- Job: a member in the welded top frame of a motion platform. It ties two side rails together and carries the inner edge of a joint plate.
- Datum: the middle of the member, x along it, y level.
- The side rails' faces cross the x axis at ±289.5 mm. They stand at 60° to it and spread apart toward -y. These rails are 50 mm high, with 6 mm round corners.
- The joint plate, 12 mm thick and 300 mm wide, is welded on at y = +20 mm, flush with the frame's top.
- A spoke, 40 mm wide and 50 mm high, butts against the middle at y = -20 mm.
- Load: up to 12 kN upright through the plate, at the legs' peak thrust and full tilt.
- Hands reach the finished joints. The frame is welded all round and then painted.
- 60 a year.

The neighbours leave a place 40 mm wide and 50 mm high, which a rectangular hollow section fills. I use 40 x 50 x 4 in S235, since it welds well and needs little more than sawing.

With the 12 kN spread over the middle 300 mm, the bending moment is 6 kN × 214.5 mm = 1,287 N m. The section's 8,100 mm³ make that about 160 MPa, inside the 235 MPa of S235.

Both ends are mitred by 30° to lie flat on the side rails. That makes the tube 579 mm long on its axis, 602 mm on one side and 556 mm on the other. Where the side rails' corners curve away, the top and bottom edges of my sawn ends stand free, so they are broken by 0.3 mm. A 4 mm hole in the underside lets hot air out while the tube is welded shut.

The part in FreeCAD (millimetres):

```python
"""Cross rail. The top and bottom edges of its sawn ends stand free of the side rails' round corners, and are broken."""

import math

import FreeCAD as App
import Part
from FreeCAD import Vector

TUBE_W, TUBE_R = 40, 6
TUBE_WALL, VENT_D = 4, 4
TOP_H = 50
TOP_SHORT = 390
TOP_LONG = 790
CROSS_R = 325
LONG_R = (2 * TOP_SHORT + TOP_LONG) / math.sqrt(12)
EDGE_BREAK = 0.3  # on the open cut edges of pieces that are too large to tumble


def rounded_bar(length, width, high, radius):
    """A bar along x, centred on the origin, with its long edges rounded."""
    bar = Part.makeBox(length, width, high, Vector(-length / 2, -width / 2, -high / 2))
    return bar.makeFillet(radius, [e for e in bar.Edges if e.BoundBox.XLength > length / 2])


def frame_tube(high, length, vent):
    """A hollow section along x, with a weld vent in its underside."""
    tube = rounded_bar(length, TUBE_W, high, TUBE_R)
    bore = rounded_bar(length, TUBE_W - 2 * TUBE_WALL, high - 2 * TUBE_WALL, TUBE_R - TUBE_WALL)
    return tube.cut(bore).cut(Part.makeCylinder(VENT_D / 2, high, Vector(vent, 0, -high)))


def mitred(length, mitre):
    """The plan of a rail that is length long at its middle and longest at -y."""
    half, side, run = length / 2, TUBE_W / 2 + 1, (TUBE_W / 2 + 1) * math.tan(math.radians(mitre))
    return [(-half - run, -side), (half + run, -side), (half - run, side), (run - half, side)]


CROSS_RAIL_L = 2 * (LONG_R - TUBE_W - CROSS_R / 2) / math.cos(math.radians(30))

plan = mitred(CROSS_RAIL_L, 30)

# The blank stands proud of the tube at top and bottom; its chamfers are larger by
# as much, which leaves EDGE_BREAK on the tube itself.
proud = 1
low = -TOP_H / 2 - proud
outline = Part.makePolygon([Vector(x, y, low) for x, y in plan + plan[:1]])
blank = Part.Face(outline).extrude(Vector(0, 0, TOP_H + 2 * proud))
blank = blank.makeChamfer(EDGE_BREAK + proud, [e for e in blank.Edges if e.BoundBox.ZLength < 0.01])

tube = frame_tube(TOP_H, 2 * (max(x for x, _ in plan) + 1), 0)

result = tube.common(blank)
Part.show(result)
```
